An index finger's first link, in a robot hand for teaching, needs its thumb-side wall. Students must be able to see the joints through it.

Take the knuckle axis as x 0; the middle joint's axis is at x 48. The wall's inner face is 7.2 mm from the finger's middle plane. There it meets the 4.2 mm ends of two fixed axles, at x 0 and x 48, and two crossbars, at x 19 to 22 and 37.5 to 40.5, each 16 mm high. The next link's wall turns about x 48, only 0.1 mm inside this one, and begins 6.7 mm beyond that axis. Behind the knuckle, the disc that swings the finger sideways reaches out into this wall's path; its flat front is 8.2 mm from the knuckle axis.

At worst the knuckle puts 0.56 N m of bending into the link in the plane of the wall. A sideways push adds about 40 N along it. People hold this finger when they shake hands, so nothing may stand out. Ten a year, used indoors.

Students must see through the wall and hands will knock it, so it is polycarbonate, which is tougher than acrylic round screw holes. At ten a year it is routed from 2 mm sheet.

The outline is two circles and their tangents: 8 mm radius at the knuckle, which clears the disc behind it by 0.2 mm, and 8.5 mm at the middle joint, where it laps 1.8 mm over the start of the next link's wall. At the 16 mm crossbars it reaches at least 8.2 mm to each side of the centre line, so it covers them.

If this wall alone took the 0.56 N m, a section 16 mm high and 2 mm thick would see 560/85 = 7 MPa, far below the material's yield.

Four M1.6 screws, two into the axles and two into the crossbars, all stand on the centre line, where bending stresses are lowest. Their heads are sunk into the outer face. The inner face stays flat, as the next link passes 0.1 mm from it.

The model, in build123d:

```python
"""Index plate. Side plate of a finger's first link; side 1 looks to the little finger, and carries the knuckle's pulley and the tip link's anchor. This one is side -1, toward the thumb: z = 0 is its inner face, and z = -2 its outer face."""

from collections import namedtuple
from math import acos, atan2, cos, degrees, dist, radians, sin
from build123d import *

CLEARANCE = {1.6: 1.7, 2: 2.2, 2.5: 2.7, 3: 3.2, 4: 4.3, 5: 5.3, 6: 6.6}
SUNK_HEAD = {1.6: 3.6, 2: 4.48, 2.5: 5.6, 3: 6.3, 4: 8.96}  # the sharp cone, and so the countersink: ISO 7046 for M1.6 and M3, else ISO 10642
Finger = namedtuple("Finger", "pivot heading links pose cradle")
FINGERS = {
    "middle": Finger((92, 7), -10.5, (50, 32, 28), (18, 54), "Long"),
    "index": Finger((89, 27), -10.5, (48, 26, 28), (10, 10), "Long"),
    "ring": Finger((89, -13), -9.5, (50, 32, 28), (25, 35), "Short"),
    "little": Finger((80, -34.5), -6.7, (38, 22, 22), (11, 16), "Short"),
}
PULLEY_SCREW_R = 4.8
KNUCKLE_NIPPLE = -40
SIDE = 2  # clear side plates
ROOT_R = 8
FIRST_R = 8.5
BAR = 3
CRADLE_FRONT = -7.5
CRADLES = {"Long": 21.5, "Short": 17.5}
PIN_R = 4.7
ANCHOR_ANGLE = -24


def polar(r, angle, about=(0, 0)):
    return about[0] + r * cos(radians(angle)), about[1] + r * sin(radians(angle))


def heading(a, b):
    return degrees(atan2(b[1] - a[1], b[0] - a[0]))


def cradle_screws(long):
    return [(CRADLE_FRONT - BAR / 2, 0), (CRADLE_FRONT - long + BAR / 2, 0)]


def pulley_screws(nipple=0, centre=(0, 0)):
    return [polar(PULLEY_SCREW_R, nipple + angle, centre) for angle in (-90, 90)]


Z = Vector(0, 0, 1)


def turned(profile):
    """The solid that a list of (radius, z) sweeps about Z."""
    return Solid.revolve(Face(Wire.make_polygon([(r, 0, z) for r, z in profile])), 360, Axis.Z)


def holes(points, along, profile):
    """Holes that enter at the points; the profile is (radius, depth) from the mouth on."""
    with Locations(*[Plane(p, z_dir=along) for p in points]):
        add(turned([(0, profile[0][1]), *profile, (0, profile[-1][1])]), mode=Mode.SUBTRACT)


def countersunk(points, along, d, depth):
    head, r = SUNK_HEAD[d] / 2, CLEARANCE[d] / 2
    holes(points, along, [(head, 0), (r, head - r), (r, depth)])


def level(points, z):
    return [(*p, z) for p in points]


def bar(a, ra, b, rb):
    """In a sketch: two circles and the tangents between them."""
    turn, lean = heading(a, b), degrees(acos((ra - rb) / dist(a, b)))
    Polygon(polar(ra, turn - lean, a), polar(rb, turn - lean, b), polar(rb, turn + lean, b), polar(ra, turn + lean, a), align=None)
    for centre, r in ((a, ra), (b, rb)):
        disc(centre, r)


def disc(centre, r, mode=Mode.ADD):
    with Locations(centre):
        Circle(r, mode=mode)


name = "index"
side = -1

span, long = FINGERS[name].links[0], CRADLES[FINGERS[name].cradle]
with BuildPart() as part:
    with BuildSketch():
        bar((0, 0), ROOT_R, (span, 0), FIRST_R)
    extrude(amount=side * SIDE)
    countersunk(level([(0, 0), (span, 0), *[(span + x, y) for x, y in cradle_screws(long)]], side * SIDE), -side * Z, 1.6, SIDE)
    if side > 0:
        countersunk(level([polar(PIN_R, ANCHOR_ANGLE, (span, 0)), *pulley_screws(KNUCKLE_NIPPLE)], SIDE), -Z, 1.6, SIDE)

result = part.part
```
